A tipping load can pull a lifter's slide up off its tracks. Fixed guides beside the slide must prevent that and keep it from wandering sideways. Each lifter has four, so 1,200 a year.

Datum: top of the floor, at the inner face of the slide's aluminium bar; distances run inward from that face.

- The bar is 10 mm thick, its top 35 mm up. It slides 120 mm past the guide at 23 mm/s.
- Roller studs and nuts on the bar pass by, reaching 10 mm inward and up to 22 mm high.
- M4 threads in the floor lie 22 mm inward, 16 mm apart along the bar.
- Upward pull: 180 N.
- The drive's nut has 0.25 mm of radial play; the slide must not rise that far.
- The lifting plate comes down to 62 mm.
- Dry halls, greased once a year at most.

The guide rubs on aluminium with little or no grease, so I make it of acetal, which slides well and does not score the bar.

Its foot is 20 mm wide and stops 2 mm short of the passing studs. Above them, from 25 mm up, it reaches outward to the bar with 0.2 mm of side play. A lip laps 6.8 mm over the bar's top with 0.2 mm of headroom, less than the nut's play, so a rise alone puts no side load on the screw. Pushed aside, the slide can also turn between its guides. The two on each side span 255 mm, and the lowered slide's nut sits 145 mm beyond them, where 0.2 mm of side play becomes 0.2 + 0.4 × 145 / 255 = 0.43 mm. The nut then bears on the screw, even without a rise. Guides set to 0.1 mm would still let it shift 0.21 mm, and with the rise √(0.21² + 0.2²) = 0.29 mm, so I leave the side play as drawn. How hard the nut bears is not known; it must be checked for wear at the yearly greasing.

The lip is 4.6 mm thick and 30 mm long. A pull of 180 N at 3.6 mm bends it with 650 / 106 = 6 MPa.

Acetal creeps under a tightened screw. Each M4 therefore clamps a steel sleeve in a 5.97 mm seat, 24 mm long, at the bottom of a 10 mm counterbore. The profile is milled lying on its side. The guiding step is then cut in the same set-up as the seats, so both stay square.

The part in build123d (millimetres):

```python
"""Keeper. The origin lies on top of the floor, midway between the two M4 threads; X runs outward, and the bar's inner face is at X = 22.
BAR_Z, KEEPER_CHIN and KEEPER_TOP count from the floor's underside, 6 lower; BAR_X and KEEPER_X count from the lifter's middle."""

from build123d import *

M4_WASHER_BORE = 10
EDGE = 0.3
FLOOR_T = 6
BAR_X = 155
BAR_Z = 11
BAR_H = 30
SLEEVE_SEAT = 5.97
KEEPER_X = 133
KEEPER_W = 20
KEEPER_L = 30
KEEPER_CHIN, KEEPER_TOP, KEEPER_LAP, KEEPER_PLAY = 31, 45.8, 7, 0.2
KEEPER_SCREW_Y, KEEPER_SEAT, KEEPER_HEADROOM = 8, 24, 0.2  # less headroom than the lead nut's radial play of 0.25
KEEPER_CHEEK, KEEPER_LIP = BAR_X - KEEPER_X - KEEPER_PLAY, BAR_Z + BAR_H + KEEPER_HEADROOM - FLOOR_T
DOWN = (0, 0, -1)
RIGHT = (1, 0, 0)
REAR = (0, 1, 0)


def facing(way, x, y, z):
    """A place whose Z points that way."""
    return Plane((x, y, z), x_dir=REAR if way[0] else RIGHT, z_dir=way).location


def profile(plane, corners, radii=None):
    """A closed outline; radii rounds the corners that it numbers."""
    with BuildSketch(plane) as sketch:
        with BuildLine():
            Polyline(*corners, close=True)
        make_face()
        for k, r in (radii or {}).items():
            fillet(sketch.vertices().sort_by_distance((*corners[k], 0))[0], r)
    return sketch.sketch


def sleeve_seat(depth):
    """A reamed seat with its lead-in, at the open locations."""
    CounterSinkHole(SLEEVE_SEAT / 2, SLEEVE_SEAT / 2 + EDGE, depth, 90)


def keeper_outline(plane):
    """Stands inboard of the slide bar, reaches over the roller nuts, and bears on the bar's side and top."""
    half, chin, top = KEEPER_W / 2, KEEPER_CHIN - FLOOR_T, KEEPER_TOP - FLOOR_T
    cheek, lip = KEEPER_CHEEK, KEEPER_LIP
    corners = [(-half, 0), (half, 0), (half, chin), (cheek, chin), (cheek, lip), (cheek + KEEPER_LAP, lip), (cheek + KEEPER_LAP, top), (-half, top)]
    return profile(plane, corners, {2: 6.5, 6: 2, 7: 2})


with BuildPart() as part:
    extrude(keeper_outline(Plane.XZ), KEEPER_L / 2, both=True)
    with Locations(*[(0, e * KEEPER_SCREW_Y, KEEPER_TOP - FLOOR_T) for e in (1, -1)]):
        Hole(M4_WASHER_BORE / 2, KEEPER_TOP - FLOOR_T - KEEPER_SEAT)
    with Locations(*[facing(DOWN, 0, e * KEEPER_SCREW_Y, 0) for e in (1, -1)]):
        sleeve_seat(KEEPER_SEAT)

result = part.part
```
